Loose wires lie close to a drive motor whose outer can spins at 26,200 rpm. Design a guard for the left motor; one a year.

Datum, in mm: x rearward, y outward from the robot's centreline, z up from the floor. The can is 23 across, on an axis at (x -24.5, z 18), and its free end is at y 66. The motor's gearbox passes through a side wall whose inner face is at y 90. The floor plate's top is at z 6 and has a cooling opening under the can. Two 3 mm screws come up through it at x -7, y 78 and 85.

Three leads, 1.4 thick, leave the motor low at the front and run inward along the floor plate. A plug lies above the motor, its underside at z 33.5. The motor needs cooling air. The guard goes on from above, after the motor.

The guard has to drop over a motor that is already in place, so it is an arch, open below and toward the side wall. It carries no load beyond a pressed wire, and a 1.2 mm wall in printed PA12 is enough.

The inside radius is 13.3 mm, which leaves 1.8 mm round the can. The outside is 14.5 mm, so the top is at z 32.5, 1 mm under the plug. An end wall closes the inner side, 1.3 mm from the can. Six holes of 5.5 mm in it let air through, together with the opening in the floor plate. Holes that small keep the plug and bundled leads out. A 6 mm gate in the lower front corner passes the three leads.

The thin wall cannot hold screws, so a solid foot stands behind the arch. It is 9 mm high, with two 2.3 mm pilots. The rounded edge at the inner end spares the insulation of wires that rub there.

CAD program (build123d, mm):

```python
"""Motor cover left, drawn in side view: X is the brief's x, Y its z (up) and Z its y (outward)."""

from collections import namedtuple
from functools import cache
from math import asin, cos, degrees, radians, sin
from build123d import *

BOTTOM = (Align.CENTER, Align.CENTER, Align.MIN)
Lobe = namedtuple("Lobe", "x y r")
Bore = namedtuple("Bore", "at along d depth sink tap tap_depth", defaults=(0, 0, 0))
BASE_Z, BASE_T = 3, 3
FLOOR = BASE_Z + BASE_T
RAIL_Y = 90
FRONT_AXLE = (-24.5, 18)
SMALL_PILOT = 2.3
COVER_R, COVER_WALL, COVER_END, COVER_SCREW_X, COVER_SCREW_Y = 14.5, 1.2, 63.5, -7, (78, 85)
COVER_FOOT_R, COVER_FOOT_TOP, COVER_GATE, COVER_VENT_D, COVER_VENT_R = 4, 15, 6, 5.5, 8.5


def polar(r, angle, centre=(0, 0)):
    return centre[0] + r * cos(radians(angle)), centre[1] + r * sin(radians(angle))


def tangent(a, ra, b, rb):
    """The ends of the line that touches two circles, which lie on its left."""
    a, b = Vector(a), Vector(b)
    out = (b - a).normalized().rotate(Axis.Z, degrees(asin((ra - rb) / (b - a).length)) - 90)
    return a + out * ra, b + out * rb


def outline(*nodes, r=0):
    """A sketch, anticlockwise through corners (x, y), rounded corners (x, y, radius) and round Lobes."""
    reach = [n.r if isinstance(n, Lobe) else 0 for n in nodes]
    runs = [tangent(nodes[k - 1][:2], reach[k - 1], n[:2], reach[k]) for k, n in enumerate(nodes)]
    with BuildSketch(mode=Mode.PRIVATE) as sketch:
        with BuildLine():
            for k, (start, end) in enumerate(runs):
                Line(start, end)
                if reach[k]:
                    TangentArc(end, runs[(k + 1) % len(nodes)][0], tangent=(end - start).normalized())
        make_face()
        for n in nodes:
            radius = n[2] if len(n) > 2 else r
            if radius and not isinstance(n, Lobe):
                fillet(sketch.vertices().sort_by_distance(Vector(n[:2]))[0], radius)
    face = sketch.sketch.faces()[0]
    return Sketch([face if face.normal_at().Z > 0 else -face])


def box_outline(x0, x1, y0, y1, r=0):
    return outline((x0, y0), (x1, y0), (x1, y1), (x0, y1), r=r)


def slab(sketch, z0, z1, mode=Mode.ADD):
    """Extrudes a sketch from z0 to z1 into the piece being built."""
    extrude(Pos(0, 0, z0) * sketch, z1 - z0, dir=(0, 0, 1), mode=mode)


def rod(d, z0, z1, at=((0, 0),), mode=Mode.ADD):
    with Locations(*[(*p, z0) for p in at]):
        Cylinder(d / 2, z1 - z0, align=BOTTOM, mode=mode)


def bore(d, z0, z1, at=((0, 0),)):
    rod(d, z0, z1, at, Mode.SUBTRACT)


def drill(bores):
    """Cuts drilled holes, with their points, countersinks and threads."""
    for b in bores:
        with Locations(Plane(b.at, z_dir=b.along).location):
            Cylinder(b.d / 2, b.depth, align=BOTTOM, mode=Mode.SUBTRACT)
            with Locations((0, 0, b.depth)):
                Cone(b.d / 2, 0, 0.3 * b.d, align=BOTTOM, mode=Mode.SUBTRACT)
            if b.sink:
                Cone(b.sink / 2, 0, b.sink / 2, align=BOTTOM, mode=Mode.SUBTRACT)
            if b.tap:
                Cylinder(b.tap / 2, b.tap_depth, align=BOTTOM, mode=Mode.SUBTRACT)


@cache
def make_motor_cover_left():
    """An arch that keeps wires off the spinning can of a drive motor."""
    (x, z), foot, inner = FRONT_AXLE, COVER_SCREW_X + COVER_FOOT_R, COVER_R - COVER_WALL
    arch = lambda r: outline((x - r, FLOOR), (x + r, FLOOR), Lobe(x, z, r))
    with BuildPart() as p:
        slab(arch(COVER_R), COVER_END, RAIL_Y - 0.2)
        fillet(p.faces().sort_by(Axis.Z)[0].edges().sort_by(Axis.Y)[1:], 1.2)
        slab(outline((x, FLOOR), (foot, FLOOR), (foot, COVER_FOOT_TOP, 2), (x, COVER_FOOT_TOP)), COVER_SCREW_Y[0] - COVER_FOOT_R, RAIL_Y - 0.2)
        slab(arch(inner), COVER_END + COVER_WALL, RAIL_Y, Mode.SUBTRACT)
        slab(box_outline(x - inner, x - inner + COVER_GATE, FLOOR, FLOOR + COVER_GATE), COVER_END, RAIL_Y, Mode.SUBTRACT)     # for the motor's leads
        bore(COVER_VENT_D, COVER_END, COVER_END + COVER_WALL, [FRONT_AXLE] + [polar(COVER_VENT_R, 60 * k, FRONT_AXLE) for k in range(-1, 4)])
        drill([Bore((COVER_SCREW_X, FLOOR, y), (0, 1, 0), SMALL_PILOT, 10) for y in COVER_SCREW_Y])
    return p.part


result = make_motor_cover_left()
```
